A robot carries a small air valve and the tool's electrical connection on its elbow. This box covers them.

It closes onto a flat steel plate with four M5 threads on a rectangle 163 mm (x) by 128 mm (y). Take the thread at the low corner as origin, and heights from the box's rim.
- Seal: foam, 2 mm thick, squeezed to 1.4 mm by spacers at the screws. The plate is 5 mm thick.
- Inside: a valve 44 × 48 × 22 mm near the middle, with loose wires and 6 mm hoses.
- Wall at high x: M16 × 1.5 socket at y 100, height 34; M10 air inlet at y 100, height 12.
- Wall at low y: M10 air outlet at x 30, height 12; M10 vacuum switch at x 55, height 32. All four have 6 mm threads.

IP65, with knocks from tools and hoses to be expected. 300 a year.

Four threaded fittings need walls with some thickness, which a folded sheet box lacks. A casting in A356 has them all round, and at 300 a year a sand mould is the cheap way to one. It is an open tray, 183 × 148 × 52 mm, so it draws straight from the sand with 1.5° of draft and needs no side cores.

Walls are 6 mm and the floor 5 mm. Each fitting gets a spot-faced seat, because a sealing collar can't sit square on a drafted wall. More than 4 mm of thread remains there.

The inner corners have a 28 mm radius. That leaves solid metal for the M5 screws, which so stay outside the sealed room. Their heads are sunk to 38.6 mm above the rim: a 45 mm screw then passes box, squeezed foam and plate exactly.

The rim is milled flat for the foam. Inside, 47 mm of height leaves room above the valve for wires and hoses to bend.

The model, in OpenSCAD:

```openscad
// Junction box. Its rim is at z = 0, with the floor above; the thread at the low corner, the brief's origin, is at x = -125, y = 12.

$fn = 96;
eps = 0.01;

DRAFT = 1.5;  // of castings and their cores
STOCK = 3;
CLEAR_5 = 5.5;

TAPPED_T = 5;
FOAM_GAP = 1.4;
BOX = [-135, 2, 48, 150];
BOX_H = 52;
BOX_GRIP = 45 - TAPPED_T - FOAM_GAP;
BOX_ROOM = inset(BOX, 6);
BOX_SCREWS = corners(inset(BOX, 10));
BOX_SOCKET = [112, 34];
BOX_INLET = [112, 12];
BOX_OUTLET = [-95, 12];
BOX_SWITCH = [-70, 32];

function inset(area, by) = [area[0] + by, area[1] + by, area[2] - by, area[3] - by];

function corners(area) = [
    [area[0], area[1]], [area[2], area[1]],
    [area[2], area[3]], [area[0], area[3]]
];

// A cast block that narrows from the parting at -STOCK to its end at z1, where its edge is rounded.
// The area and the corner radius are those at the parting; the block starts at z0.
module drafted(area, radius, z0, z1, edge) {
    function wall(z) = radius - (z + STOCK) * tan(DRAFT);
    steps = 16;
    zc = z1 - edge;
    rc = wall(zc) - edge / cos(DRAFT);
    profile = concat(
        [[0, z0], [wall(z0), z0]],
        [for (i = [0:steps])
            let (a = DRAFT + (90 - DRAFT) * i / steps)
            [rc + edge * cos(a), zc + edge * sin(a)]],
        [[0, z1]]
    );
    hull()
        for (p = corners(inset(area, radius)))
            translate(p) rotate_extrude() polygon(profile);
}

module junction_box_body() {
    drafted(BOX, 8, 0, BOX_H, edge = 3);
}

module junction_box_core() {
    drafted(BOX_ROOM, 28, -STOCK, BOX_H - 5, edge = 4);
}

module screw_holes() {
    for (p = BOX_SCREWS) translate(p) {
        translate([0, 0, BOX_GRIP]) cylinder(h = BOX_H - BOX_GRIP + eps, d = 10);
        translate([0, 0, -eps]) cylinder(h = BOX_GRIP + 2 * eps, d = CLEAR_5);
    }
}

// A tapped hole through a wall, with a flat spot face outside.
module port(spot, wall, m) {
    translate([spot[0], spot[1], wall - 2]) cylinder(h = 2, d = m + 8);
    translate([spot[0], spot[1], wall - 8]) cylinder(h = 6 + eps, d = m);
}

module junction_box() {
    difference() {
        junction_box_body();
        junction_box_core();
        screw_holes();
        // points (y, z), levels along x
        rotate([90, 0, 90]) {
            port(BOX_SOCKET, BOX[2], 16);
            port(BOX_INLET, BOX[2], 10);
        }
        // points (x, z), levels along -y
        rotate([90, 0, 0]) {
            port(BOX_OUTLET, -BOX[1], 10);
            port(BOX_SWITCH, -BOX[1], 10);
        }
    }
}

junction_box();
```
